Three of these cores sit end to end on a servo motor's shaft and carry its magnets. All three should be the same piece.

Requirements, measured from the axis:
- Length 54 mm each; shaft seat 35.04 mm, press fit.
- A key 5 mm wide stands 2 mm out of the shaft over 50 mm, in one line for all three cores.
- Eight magnets a core, 19.6 mm wide and 53.7 mm long, with flat undersides 26 mm from the axis, 45° apart.
- The magnet rows must step by 5° from core to core.
- A band over the magnets passes 30.2 mm from the axis between them.
- The core closes the magnets' steady field.
- Peak torque 15.9 N m a core; 6,000 rpm.
- Yearly need: 9,000.

The field in the rotor is steady, so the core needn't be built from thin sheets. Pressing and sintering gives flats, ribs and keyways in one stroke, which pays at 9,000 a year. Only the bore is machined and ground, to 35 mm, for a press fit of 0.04 mm.

Each flat is 19.9 mm wide, which leaves the magnet 0.3 mm of play for its adhesive. Between flats a rib stands about 1.1 mm high and locates the magnets. Its top lies on a 57.8 mm circle, below the band.

One piece serves three positions because it has three keyways, at 0°, 130° and 230°. Measured against the 45° pitch of the flats, these are 0°, 5° one way and 5° the other. Seen from one end, the core's position depends only on which keyway takes the key. Turned end for end, the keyways at 130° and 230° change places, so the keyway is picked with all three cores seen from the same end of the shaft.

Peak torque puts 15.9/0.0175 = 909 N on the key. Over 2 × 45 mm that is 10 MPa. At least 6 mm of steel remains between keyway and flat.

The part in FreeCAD (millimetres):

```python
"""Rotor core."""

import FreeCAD as App
import Part
from FreeCAD import Vector

LEAD = 0.5  # lead-in at both ends of the bore
POLES = 8
BLOCK_L = 54
SKEW = 5  # from block to block, a third of the 15 degrees from detent to detent: cogging falls from 4.4 N m, peak to peak, to under 0.1
CORE_KEYWAYS = (3 * 360 / POLES - SKEW, 0, 5 * 360 / POLES + SKEW)  # each block is keyed by another of them
CORE_KEY_W = 5
CORE_KEY_HUB = 2.3
CORE_KEY_PLAY = 0.05
CORE_BORE, CORE_FLAT, CORE_D = 35, 26, 57.8
MAGNET_W = 19.6
MAGNET_T = 5
MAGNET_PLAY = 0.3


def turned(shape, angle):
    """A copy of the shape, turned about z."""
    return shape.rotated(Vector(0, 0, 0), Vector(0, 0, 1), angle)


def core_outline():
    """Eight flats for the magnets, with a rib between each two that locates them."""
    width = MAGNET_W + MAGNET_PLAY
    slot = Part.makeBox(2 * MAGNET_T, width, BLOCK_L, Vector(CORE_FLAT, -width / 2, 0))
    blank = Part.makeCylinder(CORE_D / 2, BLOCK_L)
    return blank.cut([turned(slot, i * 360 / POLES) for i in range(POLES)])


def core_keyways():
    width = CORE_KEY_W + CORE_KEY_PLAY
    keyway = Part.makeBox(CORE_BORE / 2 + CORE_KEY_HUB, width, BLOCK_L, Vector(0, -width / 2, 0))
    keyway = keyway.makeFillet(0.25, [e for e in keyway.Edges if e.BoundBox.ZLength > BLOCK_L / 2])
    return [turned(keyway, angle) for angle in CORE_KEYWAYS]


def chamfered_bore(d, z0, z1):
    """The bore and its two lead-ins."""
    return [
        Part.makeCylinder(d / 2, z1 - z0, Vector(0, 0, z0)),
        Part.makeCone(d / 2 + LEAD, d / 2, LEAD, Vector(0, 0, z0)),
        Part.makeCone(d / 2, d / 2 + LEAD, LEAD, Vector(0, 0, z1 - LEAD)),
    ]


core = core_outline()
for tool in core_keyways() + chamfered_bore(CORE_BORE, 0, BLOCK_L):
    core = core.cut(tool)

result = core.removeSplitter()
Part.show(result)
```
